Customers carry a 230 g model aircraft by a flat strap, 20 mm wide. This piece joins the strap to the aircraft's roof.

Datum: on the roof's flat saddle, midway between the screws; y fore and aft, z up, millimetres.
- The strap must thread on and off by hand, and may pull 10 N upward.
- The saddle is flat from y −22 to 19.3, and turns up at both ends with a radius of 0.8. Two 1.7 × 6 thread-forming screws come up through it at (0, ±18); their heads bear 1.2 below the surface.
- Beyond the saddle the roof rises to about z 3.8. It has two pockets there, 13.4 wide and 2.1 long, centred at y ±25.4, to steady the ends.
- Rotor blades sweep the space beyond x ±22.
- Nothing may stand higher than z 17.
- Used outdoors; 60,000 a year.

The strap goes down through one slot and up through the other, so nothing has to open. Each slot is 3 × 23.5 mm with rounded ends, which leaves 20.5 mm straight for the 20 mm strap.

The slots lie in an arch 1.4 mm thick, with its top at z 9.2. That leaves 7.8 mm beneath for feeding the strap through. The plate is 22.4 mm wide, well clear of the blades' sweep, and narrows to 13 mm for the feet that drop into the roof's pockets.

Two posts stand on the saddle and take the screws, so the pull goes straight into them. Between posts 36 mm apart, 10 N spread over the strap's width bends the plate with 65 N mm. If the 6 mm bridge between the slots took it all, that would be 65 / 1.96 = 33 MPa. Moulded polycarbonate carries this with margin and takes knocks well.

The post at y 18 has a 45° bevel of 0.5 mm on the rear edge of its foot. Plain, the foot, 3.4 mm across, would reach y 19.7, which is 0.4 mm past the flat, where the saddle's radius already stands 0.09 mm high. With the bevel its flat ends at y 19.2, 0.1 mm short of the radius, so the post sits flat.

The part in CadQuery (millimetres):

```python
"""Top clip. Here the saddle lies at z = 38, so heights are 38 more than from the datum."""

import math
import cadquery as cq

DRAFT = 1
SADDLE_Z = 38
CLIP_TOP, CLIP_T, CLIP_W, CLIP_NECK = 47.2, 1.4, 22.4, 13
CLIP_PLATE, CLIP_KNEE, CLIP_FOOT, CLIP_END = 15.6, 21.3, 26.3, 40.4
CLIP_SLOT_X, CLIP_SLOT_L, CLIP_SLOT_W = 4.5, 23.5, 3
CLIP_POST_Y, CLIP_PILOT = 18, 1.5  # polycarbonate takes a wider pilot
CLIP_BEVEL = 0.5  # keeps the rear post's foot off the radius at the saddle's end
BOSS_D = 3.6


def tan(degrees):
    return math.tan(math.radians(degrees))


def both(half):
    """A whole outline from its +x half."""
    return [*half, *[(-x, y) for x, y in half[::-1]]]


def post(at, root, tip, d, draft=DRAFT):
    """A round boss or core pin along z, d across at its tip."""
    h = abs(tip - root)
    return cq.Solid.makeCone(d / 2 + h * tan(draft), d / 2, h, cq.Vector(*at, root), cq.Vector(0, 0, tip - root))


def pilot(at, mouth, depth, d):
    """The cored hole for a thread-forming screw; depth counts upward."""
    return post(at, mouth, mouth + depth, d - abs(depth) * tan(0.5), 0.5)


def clip_profile():
    """The +y half of the clip's side view: its upper and its lower line."""
    knee, foot = CLIP_KNEE - CLIP_T * tan(23), CLIP_FOOT - CLIP_T
    upper = [(CLIP_FOOT, CLIP_END), (CLIP_FOOT, CLIP_TOP - (CLIP_FOOT - CLIP_KNEE) * tan(46)), (CLIP_KNEE, CLIP_TOP)]
    lower = [(knee, CLIP_TOP - CLIP_T), (foot, CLIP_TOP - CLIP_T - (foot - knee) * tan(46)), (foot, CLIP_END)]
    return upper, lower


def make_clip():
    upper, lower = clip_profile()
    plan = [(CLIP_NECK / 2, -30), (CLIP_NECK / 2, -CLIP_PLATE - 1.8), (CLIP_W / 2, -CLIP_PLATE), (CLIP_W / 2, CLIP_PLATE - 1),
        (CLIP_NECK / 2, CLIP_PLATE + 0.8), (CLIP_NECK / 2, 30)]
    clip = (
        cq.Workplane("YZ")
        .polyline(both([*lower, *upper])).close()
        .extrude(CLIP_W, both=True)
        .edges("|X").edges(">>Z[-2]").fillet(4 - CLIP_T)
        .edges("|X").edges(">Z").fillet(4)
    )
    blank = (
        cq.Workplane("XY", origin=(0, 0, CLIP_END - 1))
        .polyline(both(plan)).close()
        .extrude(CLIP_TOP - CLIP_END + 2)
        .edges("|Z")
        .edges(cq.selectors.BoxSelector((-CLIP_W, -20, 0), (CLIP_W, 20, 2 * CLIP_TOP)))
        .fillet(2)
    )
    slots = (
        cq.Workplane("XY", origin=(0, 0, CLIP_TOP))
        .pushPoints([(CLIP_SLOT_X, -0.5), (-CLIP_SLOT_X, -0.5)])
        .slot2D(CLIP_SLOT_L, CLIP_SLOT_W, 90)
        .extrude(-CLIP_T)
    )
    clip = clip.intersect(blank).cut(slots)
    for y in (CLIP_POST_Y, -CLIP_POST_Y):
        clip = clip.union(cq.Workplane(obj=post((0, y), CLIP_TOP - CLIP_T + 0.3, SADDLE_Z, BOSS_D - 0.2)))
        clip = clip.cut(cq.Workplane(obj=pilot((0, y), SADDLE_Z, 7, CLIP_PILOT)))
    flat = CLIP_POST_Y + (BOSS_D - 0.2) / 2 - CLIP_BEVEL  # where the rear foot's flat ends
    bevel = (
        cq.Workplane("YZ")
        .polyline([(flat - 1, SADDLE_Z - 1), (flat + 1, SADDLE_Z - 1), (flat + 1, SADDLE_Z + 1)]).close()
        .extrude(2, both=True)
    )
    return clip.cut(bevel)


result = make_clip()
```
